- Joins a robot joint's output bearing to the next link; 1,500 a year.
- Heights from the bearing's face, toward the link; angles counter-clockwise, seen from the bearing.
- Bearing's turning ring: Ø32 recess 4 deep, eight M6 (class 12.9) on Ø52, one 5 mm dowel on that circle at 0°, midway between two screws. Outside Ø70 the bearing stands still.
- Link: seam at 18.5; spigot Ø97.9, 8 long, with twelve radial M4 threads 3.75 from the seam, the first at 15°, and two 4 mm dowels on Ø90 at 0° and 150°.
- Cable tube on the axis: Ø19, drawn by a cone onto a Ø18 threaded end; its nut is 24 across flats.
- Sliding ring, bore Ø103.2, at 8 to 11; between it and the bearing the housing's bore is Ø108.
- A rubber band, bore Ø111.9, is stretched over the screws.
- 290 N m when the brake slips.

Friction under the eight M6 must carry 290 N m. At about 15 kN each, 8 × 15,000 × 0.15 × 0.026 = 468 N m. Each head then presses on 44 mm² with 340 MPa. That would sink into 6061, so the flange is 7075.

It is turned from both sides, then drilled and milled. A Ø31.96 pilot, 3.5 mm long, centres it in the bearing. Only a Ø66 boss touches the bearing; the rest stands 3 mm back from the ring that doesn't turn. The web is 7 mm thick, and 10 at the boss.

On the link's side a Ø98 socket takes the spigot, with 0.5 mm left at its end. The rim is Ø112.5, so the band grips it. Twelve pockets, 12.5 mm wide, sink the M4 heads and leave 3 mm of wall under each. Behind the rim the flange is Ø103 and runs inside the sliding ring. The bore ends in a 1.5 mm cone that centres the cable tube.

The part in FreeCAD (millimetres):

```python
"""Large output flange. Its axis is z; the bearing's face is at z = -52, and the link lies toward -z."""

import FreeCAD as App
import Part
from FreeCAD import Vector
from math import cos, hypot, radians, sin

LEAD_IN = 0.5
PLAY = 0.04  # a pilot is this much under its bore
DOWEL_FIT = 0.02
CLEAR = {2: 2.4, 2.5: 2.9, 3: 3.4, 4: 4.5, 5: 5.5, 6: 6.6, 8: 9}
SEAL_RAMP = 1.5  # length of the cone that centres the cable tube
SCALLOP_ROUND = 2.5
SEAM_GAP = 0.5


def stacked(s):
    """Works out the heights of a joint's pieces from its sizes."""
    s.band = s.front - s.output
    s.link_screw_at = s.band / 2
    s.socket_floor = s.output + s.spigot + SEAM_GAP
    s.pilot_end = s.roller_front + s.pilot
    return s


@stacked
class Large:
    """J1 to J3."""
    output, front = -70.5, -63
    spigot_d, spigot_bore, spigot = 98, 82, 8
    link_screw, link_screws, link_seat, scallop = 4, 12, 52, 12.5
    link_dowel, link_dowel_angles = 4, (0, 150)  # a link goes on one way only
    rim_d, web_d, web, pilot_d, pilot = 112.5, 103, -55, 32, 3.5  # output flange
    roller_circle, roller_front = 70, -52
    out_pcd, out_screw, out_screws, dowel = 52, 6, 8, 5
    tube_d, tube_seat = 19, 18


def corners(points):
    """An outline of (r, z) points; a third number is the chamfer of that corner."""
    out = []
    for before, here, after in zip(points[-1:] + points[:-1], points, points[1:] + points[:1]):
        if len(here) == 2:
            out.append(here)
            continue
        for other in (before, after):
            share = here[2] / hypot(other[0] - here[0], other[1] - here[1])
            out.append((here[0] + (other[0] - here[0]) * share, here[1] + (other[1] - here[1]) * share))
    return out


def section(points):
    """The half section of a turned piece."""
    outline = [Vector(r, 0, z) for r, z in corners(points)]
    return Part.Face(Part.makePolygon(outline + outline[:1]))


def polar(r, angle, z=0):
    return Vector(r * cos(radians(angle)), r * sin(radians(angle)), z)


def circle_of(count):
    """The angles of a screw circle, half a pitch off the x axis."""
    return [(k + 0.5) * 360 / count for k in range(count)]


def rods(d, z0, z1, pcd, angles):
    return [Part.makeCylinder(d / 2, z1 - z0, polar(pcd / 2, a, z0)) for a in angles]


def radial_rods(d, r0, r1, z, angles):
    return [Part.makeCylinder(d / 2, r1 - r0, polar(r0, a, z), polar(1, a)) for a in angles]


def link_seats(s):
    seat = Part.makeBox(10, s.scallop, s.band, Vector(s.link_seat, -s.scallop / 2, s.output))
    upright = [e for e in seat.Edges if e.BoundBox.ZLength > s.band / 2]
    seat = seat.makeFillet(SCALLOP_ROUND, upright)
    return [seat.rotated(Vector(0, 0, 0), Vector(0, 0, 1), a) for a in circle_of(s.link_screws)]


def output_flange_points(s):
    nose = s.pilot_end
    return [(s.spigot_d / 2, s.output, LEAD_IN), (s.rim_d / 2, s.output), (s.rim_d / 2, s.front - 0.5), (s.web_d / 2, s.front - 0.5),
            (s.web_d / 2, s.web, LEAD_IN), (s.roller_circle / 2 - 2, s.web), (s.roller_circle / 2 - 2, s.roller_front),
            ((s.pilot_d - PLAY) / 2, s.roller_front), ((s.pilot_d - PLAY) / 2, nose, LEAD_IN), (s.tube_d / 2, nose), (s.tube_seat / 2, nose - SEAL_RAMP),
            (s.tube_seat / 2, s.socket_floor, 0.3), (s.spigot_d / 2, s.socket_floor)]


s = Large

part = section(output_flange_points(s)).revolve(Vector(0, 0, 0), Vector(0, 0, 1), 360)

holes = rods(CLEAR[s.out_screw], s.socket_floor, s.roller_front, s.out_pcd, circle_of(s.out_screws))
holes += rods(s.dowel + DOWEL_FIT, s.socket_floor, s.roller_front, s.out_pcd, [0])
holes += rods(s.link_dowel + DOWEL_FIT, s.socket_floor, s.web, (s.spigot_d + s.spigot_bore) / 2, s.link_dowel_angles)
part = part.cut(holes)

part = part.cut(link_seats(s))
part = part.cut(radial_rods(s.link_screw + 0.2, s.spigot_d / 2 - 1, s.rim_d / 2,
                            s.output + s.link_screw_at, circle_of(s.link_screws)))

result = part
Part.show(result)
```
